Each nose pad of a pair of rimless glasses hangs on an arm behind the bridge. The arm sets where the lenses sit on the face, so an optician must be able to reshape it with pliers, yet it must hold its shape in wear.

- Datum: the arm's lower end on the back of the bridge. There it lies in a shallow upright groove of 0.61 mm radius, and needs about 2 mm of straight length for a weld.
- The pad's box is welded to the other end. Its socket is 1.22 mm in bore and 0.35 mm deep, opens upward, and has its floor 1.6 mm below the datum and 4.8 mm away from it, to the rear and 17° outward.
- In wear each arm carries half of a 17 g frame.
- Sweat and skin oil reach it all day.
- One shape should serve left and right; 20,000 are needed a year.

Both ends point downward, side by side, so the simplest path is a gooseneck: 2.4 mm up from the bridge, a half-turn of 2.4 mm radius, and 4 mm down into the socket. That gives the 4.8 mm offset and the 1.6 mm drop with a single bend. Because the path lies in one plane, the same arm turns to suit either side.

I bend it from 1.1 mm titanium grade 2 wire, which leaves 0.06 mm of room in the groove and all round in the 1.22 mm socket. The inside of the bend has a radius of 1.85 mm, well over one wire diameter.

Wear hardly loads it: half of 17 g is less than 0.1 N. It starts to set at about 275 × π × 1.1³ / 32 = 36 N·mm, which is 7.5 N acting 4.8 mm out. Pliers do that easily, and the weight of the glasses never will.

The part in CadQuery (millimetres):

```python
"""Pad arm."""

import cadquery as cq

PAD_WIRE, ARM_FEED, ARM_RADIUS, ARM_TAIL = 1.1, 2.4, 2.4, 4

# The bent wire's centre line, starting along z
wire_line = (
    cq.Workplane("XZ")
    .moveTo(0, 0)
    .lineTo(0, ARM_FEED)
    .threePointArc((ARM_RADIUS, ARM_FEED + ARM_RADIUS), (2 * ARM_RADIUS, ARM_FEED))
    .lineTo(2 * ARM_RADIUS, ARM_FEED - ARM_TAIL)
)

arm = cq.Workplane("XY").circle(PAD_WIRE / 2).sweep(wire_line)

result = arm
```
